Four leads, 1.1 mm thick, rise from a gripper through a hollow wrist shaft. The gripper floats up 3.5 mm inside that shaft, and neither this nor the wrist's turning may work on the leads' lower joints. Design what carries them through.

Heights are from the gripper's underside, on the shaft's axis. The shaft's bore is 6 mm, from z = 45.5 to 87, and flares to 10 mm over its lowest 2 mm. Below it, the gripper has a round well 16.5 mm across that ends upward at z = 41.5 under a lip with a 15 mm opening; the piece is fixed there. The gripper's motor stands in the well, up to z = 38. The leads arrive from four sides, 90° apart, with their plugs already on. Above the shaft they spread into a coil, under a roof at z = 113.4. A heat-shrink sleeve, adding 0.25 mm all round, binds them from z = 47 to 94. The only load is the leads' drag. Yearly need: 150.

If the leads are bound to something that turns and floats with the gripper, all bending happens above it, in the coil. That calls for a thin mast on a foot.

The mast is 4.8 mm across. With the sleeve it measures 5.3 mm, 0.35 mm clear of the bore all round. Four grooves 1.2 mm square hold one lead each, flush with the surface. It ends at z = 109.3, so at the top of the float it is still about 0.6 mm under the roof.

The foot is a disc 16.3 mm across and 3 mm thick, bonded up against the lip, which leaves 0.5 mm over the motor. It is cut away to a 1.5 mm rim and one 3 mm bar, and the plugs pass through the two openings. The bar lies at 45° to the grooves, out of the way of the four directions in which the leads spread.

Fine open grooves on a slender stem would be slow to mill, and the load is tiny. I sinter it from PA12 powder.

The model, in CadQuery:

```python
"""Lead mast."""

import cadquery as cq

LEAD_IN = 0.5
LEAD_D = 1.1
MOTOR_WELL_D = 16.5
SPIGOT_LIP = (15, 41.5)
MAST_D = 4.8
MAST_TOP = 109.3
MAST_FOOT = 3
MAST_LEADS_R = 1.85

top, foot = SPIGOT_LIP[1], MOTOR_WELL_D - 0.2

ring = (
    cq.Workplane("XY", origin=(0, 0, top))
    .circle(foot / 2)
    .circle(foot / 2 - 1.5)
    .extrude(-MAST_FOOT)
    .faces(">Z")
    .edges(cq.selectors.RadiusNthSelector(-1))
    .chamfer(LEAD_IN)
)
bar = (
    cq.Workplane("XY", origin=(0, 0, top))
    .rect(foot - 1.5, MAST_FOOT)
    .extrude(-MAST_FOOT)
    .rotate((0, 0, 0), (0, 0, 1), 45)
)
leads = (
    cq.Workplane("XY", origin=(0, 0, top))
    .polarArray(MAST_LEADS_R, 0, 360, 4)
    .rect(LEAD_D + 0.1, LEAD_D + 0.1)
    .extrude(MAST_TOP - top)
)
mast = (
    cq.Workplane("XY", origin=(0, 0, top - MAST_FOOT))
    .circle(MAST_D / 2)
    .extrude(MAST_TOP - top + MAST_FOOT)
    .cut(leads)
    .union(bar)
    .union(ring)
)

result = mast
```
